- Floor of a drone's battery bay: it spreads the pack's weight over a thin plastic belly.
- Datum: hull centre, x to the nose, y to the left. It lies on the belly's flat inner face, 1.5 mm ASA.
- The pack weighs 1.53 kg and stands on a foam pad of 88 × 61 mm centred at (−28, 0). A 7 g landing makes that 105 N.
- A backboard, 76 mm wide, stands on it at x 17 to 19.
- Five 6 mm posts pass through at (28, ±42), (−44, ±42) and (81, 6). Each has a 10 mm flange that sits on the upper face.
- A 16 mm panel socket passes at (54, −37), with a flat 6.5 mm from its axis toward the nose. Its nut tightens on the upper face.
- Other parts on the belly begin at y ±51.5.
- Dry inside; 150 a year.

The belly alone would dish under 105 N. I bond a 1.5 mm sheet to it, which doubles the thickness to 3 mm. Glue ties it to the five posts, whose flanges lie above it and cannot hold it up by themselves. Phenolic laminate is light and stiff, bonds well and does not conduct under the battery. It is routed flat, with no tooling.

The outline is 98 mm wide between the posts, 2.5 mm clear of its neighbours on each side. It narrows to 68 mm behind the pack. A nose reaches the fifth post and surrounds the panel socket, where a tightened nut would otherwise bear on thin plastic.

The post holes are 6.4 mm, so the 10 mm flanges cover them. The socket's hole has the same flat, with 0.1 mm of play, and helps to stop it turning. Two openings of 28 × 42 mm under the pad and one of 42 × 30 mm ahead save mass.

CAD program (CadQuery, mm):

```python
"""Battery tray. Its nose carries the fifth post, and doubles the belly round the payload socket."""

import cadquery as cq

SIDES = (1, -1)
PORT_AT = (54, -37)
PORT_D = 16
PORT_FLAT = 6.5
PORT_PLAY = 0.1
PLATE_T = 1.5
WELL_REAR, WELL_W = -76, 68  # where the tail ends, and its width
BACKBOARD_X = 17
TRAY_HALF = 49
POSTS_X, POST_Y = (28, -44), 42  # four posts on 72 x 84
ROLL_Y = 6  # left of the centre line
NOSE_POST = (81, ROLL_Y)  # the fifth post
PAYLOAD_POSTS = [(x, side * POST_Y) for x in POSTS_X for side in SIDES]
POSTS = [*PAYLOAD_POSTS, NOSE_POST]
POST_HOLE = 6.4
PAD = (88, 61, 3)


def rounded(points, thickness):
    """A plate through the corners (x, y, radius)."""
    plate = cq.Workplane("XY").polyline([p[:2] for p in points]).close().extrude(thickness)
    for x, y, r in points:
        if r:
            plate = plate.edges(cq.selectors.NearestToPointSelector((x, y, thickness / 2))).fillet(r)
    return plate


def both_sides(points):
    """Corners on the +y side, and their mirror images."""
    return points + [(x, -y, r) for x, y, r in reversed(points)]


def port_section(play):
    """The payload socket's thread with its flat; with play, the hole for it."""
    return (
        cq.Sketch()
        .circle(PORT_D / 2 + play)
        .push([(PORT_FLAT + play + PORT_D / 2, 0)])
        .rect(PORT_D, PORT_D, mode="s")
        .reset()
        .vertices(">X")
        .fillet(2.5)
        .reset()
    )


def window(length, width, radius):
    """A rectangle with rounded corners."""
    return cq.Sketch().rect(length, width).vertices().fillet(radius).reset()


PAD_X = BACKBOARD_X - 1 - PAD[0] / 2

front, rear, (nose, middle), port = POSTS_X[0] + 6, POSTS_X[1] - 6, NOSE_POST, port_section(PORT_PLAY)
left = [(rear, TRAY_HALF, 6), (rear - 14, WELL_W / 2, 6), (WELL_REAR, WELL_W / 2, 6)]
outline = [
    (nose + 7, middle + 7, 6),
    (front, middle + 14, 4),
    (front, TRAY_HALF, 6),
    *both_sides(left),
    (PORT_AT[0] + 11, -TRAY_HALF, 12),
    (nose + 7, middle - 7, 6),
]

result = (
    rounded(outline, PLATE_T)
    .pushPoints(POSTS)
    .circle(POST_HOLE / 2)
    .cutBlind(PLATE_T)
    .pushPoints([PORT_AT])
    .placeSketch(port)
    .cutBlind(PLATE_T)
    .pushPoints([(PORT_AT[0] - 4, -6)])
    .placeSketch(window(42, 30, 8))
    .cutBlind(PLATE_T)
    .pushPoints([(PAD_X - 19, 0), (PAD_X + 19, 0)])
    .placeSketch(window(28, 42, 6))
    .cutBlind(PLATE_T)
)
```
